Four power transistors on a servo's controller board need cooling from above.

- Their flat tops, each 6.1 × 6.5 mm, lie in one plane, spaced 11.6 mm along and 7.6 mm across. Together they cover 17.7 × 14.1 mm.
- Heat: 0.2 W each at 3 A, 0.8 W at most together.
- The sink may run 40 K above still air of up to 40 °C.
- Room between a capacitor, a terminal, screw heads and the motor: 28 mm along and 20 mm across. Nothing limits the height up to 40 mm.
- The tops are insulating plastic. The board has no holes for fixing a sink.
- Indoors; no fan. 10,000 a year.

So little heat does not justify a tool of its own. A stock finned profile in 6063 is sawn to 24.5 mm and anodised black, which helps it radiate.

The profile is 17 mm wide and 17 mm high, with a 4.6 mm base and four fins. The base covers all four tops with at least 1.4 mm to spare on each side and fits the room. With no holes to screw it to, it is bonded on with thermal adhesive.

About 3,400 mm² of surface meets the air, not counting the underside. At 10 W/m²K, 0.8 W warms it by 0.8 / (10 × 0.0034) = 24 K, inside the 40 K allowed. The two screw channels belong to the stock profile and are not used.

CAD program (OpenSCAD, mm):

```openscad
// Heat sink.

$fn = 96;

EDGE_R = 0.4;
SINK_L = 24.5;
SINK_W = 17;
SINK_H = 17;
SINK_BASE = 4.6;
FIN_ROOT = 1.6;
FIN_TIP = 1.1;
FINS = 4;
SINK_CHANNEL = 2.2;

fin_pitch = (SINK_W - FIN_ROOT) / (FINS - 1);
fin_draft = atan((FIN_ROOT - FIN_TIP) / 2 / (SINK_H - SINK_BASE));
overlap = 1;  // depth of the fins and root fillets inside the base

// distance from a corner between a fin's flank and a level face to the centre of its fillet
function fillet_inset(r) = r / tan((90 + fin_draft) / 2);

module base() {
    hull() {
        for (x = [-1, 1])
            translate([x * (SINK_W / 2 - EDGE_R), EDGE_R])
                circle(EDGE_R);
        translate([-SINK_W / 2, EDGE_R])
            square([SINK_W, SINK_BASE - EDGE_R]);
    }
}

module fin() {
    hull() {
        translate([-FIN_ROOT / 2, -overlap])
            square([FIN_ROOT, overlap]);
        for (x = [-1, 1])
            translate([x * (FIN_TIP / 2 - fillet_inset(EDGE_R)), SINK_H - SINK_BASE - EDGE_R])
                circle(EDGE_R);
    }
}

// fillet at the root of the fin right of the middle gap
module root_fillet(r) {
    steps = 24;
    cx = (fin_pitch - FIN_ROOT) / 2 - fillet_inset(r);
    polygon(concat(
        [for (i = [0:steps])
            let (a = -90 + i * (90 - fin_draft) / steps)
            [cx + r * cos(a), r + r * sin(a)]],
        [[fin_pitch / 2, r - r * sin(fin_draft)],
         [fin_pitch / 2, -overlap],
         [cx, -overlap]]
    ));
}

module screw_channel() {
    r = (SINK_CHANNEL - 0.2) / 2;
    hull()
        for (y = [-1, 1])
            translate([0, y * (SINK_CHANNEL - r)])
                circle(r);
}

module sink_section() {
    difference() {
        union() {
            base();
            translate([0, SINK_BASE]) {
                for (i = [0:FINS - 1])
                    translate([(i - (FINS - 1) / 2) * fin_pitch, 0])
                        fin();
                root_fillet(2 * EDGE_R);
                mirror([1, 0])
                    root_fillet(2 * EDGE_R);
            }
        }
        // the stock profile's two screw channels
        for (x = [-fin_pitch, fin_pitch])
            translate([x, SINK_BASE])
                screw_channel();
    }
}

rotate([90, 0, 90])
    linear_extrude(height = SINK_L, center = true)
        sink_section();
```
